In a two-axis camera gimbal this piece joins the roll motor to the tilt motor; from the point where the axes cross, roll runs along y and tilt along x. It bolts to the roll motor's front face at y = 16.2 and carries the tilt motor's base at x = 16.4, both 18 mm across with four M2 threads on a 12 mm circle at 45° and a hollow shaft of 3 mm bore, which a 4 mm bush glued into this piece carries on through the sheet, while a camera of 12 mm radius turns between them. Leads 2.6 mm wide leave the roll shaft in front and enter the tilt shaft from outside; fixed lugs between radii 9.8 and 12 mm round the roll axis, starting 85.8° either side of +x, must stop it at 48° each way. Moving mass 30 g, landings 3 g, 200 a year.

Two flat faces at right angles make this a bent sheet part: cut on the laser and folded once. Aluminium 5052-H32 takes an inside radius of 2 mm, equal to its thickness.

The camera sets that thickness. From the motor's face at 16.2 mm, 2 mm of sheet and 1.6 mm of screw head leave 0.6 mm to the camera. The load is no concern: 30 g at 3 g is 0.9 N on an arm of about 18 mm.

Both ends are 18.4 mm discs, which cover the motors and clear the lugs by 0.6 mm. The strip between them is 12 mm wide, because a 6 mm half width meets the lugs at 48°.

A window 3.5 mm high runs through the bend, so the leads cross from inside to outside without passing round an edge of the strip. It leaves 4.25 mm of metal on each side.

The part in OpenSCAD (millimetres):

```openscad
// Gimbal link. Bent from sheet: the roll motor's bell behind it, the tilt motor's base inside its other end.

$fn = 96;
eps = 0.01;

GM_PCD = 12;
LINK_T = 2;
LINK_W = 12;
LINK_END_D = 18.4;
LINK_X = 16.4;
LINK_Y = 14.2;
LINK_WINDOW = [3.5, 10];
M2_CLEAR = 2.3;
FLEX_HOLE = 4.2;

x1 = LINK_X + LINK_T;
y1 = LINK_Y + LINK_T;

// The inside of the bend, less its inner radius.
module core() {
    translate([-LINK_END_D, -LINK_END_D])
        square([LINK_X - LINK_T + LINK_END_D, LINK_Y - LINK_T + LINK_END_D]);
}

module bent_sheet() {
    linear_extrude(height = 2 * LINK_END_D, center = true)
        difference() {
            offset(r = 2 * LINK_T) core();
            offset(r = LINK_T) core();
        }
}

// Puts its children on the inner face of each end, with z out through the sheet.
module at_ends() {
    translate([0, LINK_Y, 0]) rotate([-90, 0, 0]) children();
    translate([LINK_X, 0, 0]) rotate([0, 90, 0]) children();
}

module through(d) {
    translate([0, 0, -eps]) cylinder(d = d, h = LINK_T + 2 * eps);
}

difference() {
    intersection() {
        bent_sheet();
        union() {
            translate([0, 0, -LINK_W / 2]) cube([x1 + eps, y1 + eps, LINK_W]);
            at_ends() through(LINK_END_D);
        }
    }

    at_ends() {
        through(FLEX_HOLE);
        for (k = [0:3])
            rotate([0, 0, 45 + 90 * k])
                translate([GM_PCD / 2, 0, 0])
                    through(M2_CLEAR);
    }

    // the leads cross from the inside to the outside here
    translate([LINK_WINDOW[1], LINK_WINDOW[1], -LINK_WINDOW[0] / 2])
        cube([x1, y1, LINK_WINDOW[0]]);
}
```
